- What it does: holds the low-power electronics of an indoor drive base, so that they can be wired on the bench and fitted as one unit.
- Datum: the middle of its place on the flat steel floor; x forward, y left.
- Floor: M4 threads at x = ±56, y = ±92.
- Room: x from -69 to 65, y from -104 to 104.
- Controller board: 70 × 150, centred at (-28, 0), with M3 holes 5 mm in from its edges.
- Power board: 48 × 100, centred at (37, 35), holes likewise 5 mm in.
- Both boards need at least 6 mm of air beneath them.
- Radio receiver: 26 × 44, about 15 g, no screw holes, centred at (37, -62).
- Dry, light vibration. 300 per year.

Two boards and a receiver weigh little, and the floor supports the plate everywhere. It needs only enough thickness to hold fasteners. I use 2 mm 5052 sheet, laser-cut and deburred, 128 × 196 mm, which leaves 1 mm to the room's limit in front, 5 behind and 6 at the sides.

Because it lies flat on the floor, nothing may stand out below. The boards therefore sit on eight M3 standoffs, 10 mm high, pressed into 4.2 mm holes from underneath and flush there, which leaves 8 mm of air under the boards. The aluminium is soft enough for that. With the standoffs fixed, each board needs a screwdriver from above only.

Four 4.5 mm holes near the corners take the M4 floor screws. All four lie outside the boards' outlines, so the loaded plate goes in and out as a unit. The receiver is bonded to the bare area beside the power board.

The part in build123d (millimetres):

```python
"""Electronics plate."""

from build123d import *

SIDES = (1, -1)  # left, right; also front, rear
CLEAR = {3: 3.4, 4: 4.5, 5: 5.5, 6: 6.6, 8: 9}  # clearance holes by thread
SKIN = 2
STANDOFF_HOLE = 4.2
PLATE = (128, 196)
PLATE_X = -250
PLATE_SCREWS = (112, 184)
CONTROLLER, CONTROLLER_AT = (70, 150), (-278, 0)
POWER_BOARD, POWER_AT = (48, 100), (-213, 35)
BOARD_INSET = 5


def grid(size, at=(0, 0)):
    return [(at[0] + i * size[0] / 2, at[1] + j * size[1] / 2) for i in SIDES for j in SIDES]


def board_holes(size, at=(0, 0)):
    return grid([s - 2 * BOARD_INSET for s in size], at)


STANDOFFS = board_holes(CONTROLLER, CONTROLLER_AT) + board_holes(POWER_BOARD, POWER_AT)

with BuildPart() as plate:
    with BuildSketch():
        RectangleRounded(*PLATE, 5)
        with Locations(*grid(PLATE_SCREWS)):
            Circle(CLEAR[4] / 2, mode=Mode.SUBTRACT)
        with Locations(*[(x - PLATE_X, y) for x, y in STANDOFFS]):
            Circle(STANDOFF_HOLE / 2, mode=Mode.SUBTRACT)
    extrude(amount=SKIN)

result = plate.part
```
